A rake's main tube is 50 mm square, with 5 mm wall, and 1.5 m long. It is held at mid-length only. Soil drags it rearward with 3 kN spread along it, or 1 kN at one end. We want one part behind the tube that strengthens its middle and also serves as the lower lug of two joints.

Datum: the top edge of the tube's rear face, at mid-length. The pivot's 24 mm upright bolt is 50 mm behind it; the cylinder's 16 mm upright bolt is 31 mm behind and 178 mm to the right. The balls on both bolts need a flat surface level with the tube's top. If the row jams, the pivot carries up to 16 kN and the cylinder 12.6 kN, each shared equally with a lug above. Nuts 22 mm across sit on the tube's rear face at mid-height. 300 a year, outdoors.

Both joints want a surface at the same level, and the tube is bent rearward, so one horizontal plate welded along the tube's top rear edge does all three jobs. It is laser-cut from 8 mm S235 and painted with the frame.

An end load of 1 kN puts 750 N·m on the tube's middle. A jam puts three times as much there: the cylinder's 12.6 kN, 178 mm from the pivot, is then balanced by 3 kN at the tube's far end, 750 mm out, which makes 2.2 kN·m. The plate is deepest there, 98 mm over a central 80 mm, and tapers to 20 mm at its ends, 285 mm out. The added stiffness fades toward the ends, but still stops at a 20 mm step. Beyond it the tube is alone: in a jam it carries 3 kN x 465 mm = 1.4 kN·m there, or about 120 MPa, half the yield strength of S235.

The holes are 24.5 and 16.5 mm. The cylinder's half share, 6.3 kN, bears with 49 MPa, and the sloping edge still leaves about 14 mm of steel beside that hole. At the pivot 36 mm remains behind the hole. The plate's underside clears the nuts on the tube by 6 mm. Its rear corners are rounded to 10 mm.

The part in CadQuery (millimetres):

```python
"""Stiffener. x runs rearward from the tube's rear face, y to the right from mid-length.

z = 0 is the plate's underside; the datum, level with the tube's top, is at z = 8.
"""

import cadquery as cq

HEAVY = 8
TUBE = 50
M16_HOLE = 16.5
M24_HOLE = 24.5
PIVOT_X = 75
STIFF_L, STIFF_FLAT, STIFF_DEEP, STIFF_END = 570, 80, 98, 20
RAM_X, RAM_Y = 56, 178  # the rod's bolt: the stroke swings the rake 25.5 degrees each way

half = [(0, STIFF_L / 2), (STIFF_END, STIFF_L / 2), (STIFF_DEEP, STIFF_FLAT / 2)]

result = (
    cq.Workplane("XY")
    .polyline([(x, -y) for x, y in half] + half[::-1])
    .close()
    .extrude(HEAVY)
    .edges("|Z and (not <X)")
    .fillet(10)
    .pushPoints([(PIVOT_X - TUBE / 2, 0)])
    .circle(M24_HOLE / 2)
    .cutThruAll()
    .pushPoints([(RAM_X - TUBE / 2, RAM_Y)])
    .circle(M16_HOLE / 2)
    .cutThruAll()
)
```
